At each knuckle of a robot hand an aluminium finger frame turns on a hardened steel pin. Please design the bearing between them. Every joint takes two, one in each cheek of the frame; that makes ten per hand and 2,000 a year.

The cheeks are 2.6 thick, with a 3.2 mm H7 bore, and measure 7.3 over their outer faces. A slot between them must stay free for a moving link. The fork outside the cheeks has a 7.8 gap. The pin's journal is 1.97 mm.

The joint carries up to 270 N across the pin and swings through about 75°, a million times. It is greased once, at assembly. The bearing must also keep the frame from rubbing on the fork, with about 0.1 end play in all. Surroundings are dry, with some dust.

With 270 N on two bearings, length matters most. A body of 2.5 fills the 2.6 cheek and stays 0.1 short of the slot. Its 0.2 flange bears as well, so the pressure is 135 / (2.7 × 2) = 25 MPa. Phosphor bronze takes that on a hardened pin at this slow swing.

A rolling bearing would not fit between a 2 mm pin and a 3.2 mm bore.

The flange, 4.2 across, keeps aluminium off the fork. Two flanges make the frame 7.7 wide, which leaves the 0.1 end play in the 7.8 gap. The fork also traps the flange, so the bush cannot creep out.

The outside is 3.21 for a light press fit, secured with retaining compound, with a 0.15 chamfer to start it. The bore is 2 mm and gives 0.03 clearance on the journal. It is sized in line with its partner after pressing. The bush is turned complete from bar.

The part in FreeCAD (millimetres):

```python
"""Knuckle bush."""

import FreeCAD as App
import Part
from FreeCAD import Vector

PIN_D = 2  # the bore, H7 once it is sized in line
BUSH_D = 3.21
BUSH_FLANGE_D = 4.2
BUSH_FLANGE_T = 0.2
KNUCKLE_BUSH_L = 2.5
length = KNUCKLE_BUSH_L

bush = Part.makeCylinder(BUSH_D / 2, length, Vector(0, 0, -length))
bush = bush.makeChamfer(0.15, [e for e in bush.Edges if abs(e.CenterOfMass.z + length) < 1e-6])
flange = Part.makeCylinder(BUSH_FLANGE_D / 2, BUSH_FLANGE_T)
bore = Part.makeCylinder(PIN_D / 2, length + BUSH_FLANGE_T + 2, Vector(0, 0, -length - 1))
bush = bush.fuse(flange).removeSplitter().cut(bore)

result = bush
Part.show(result)
```
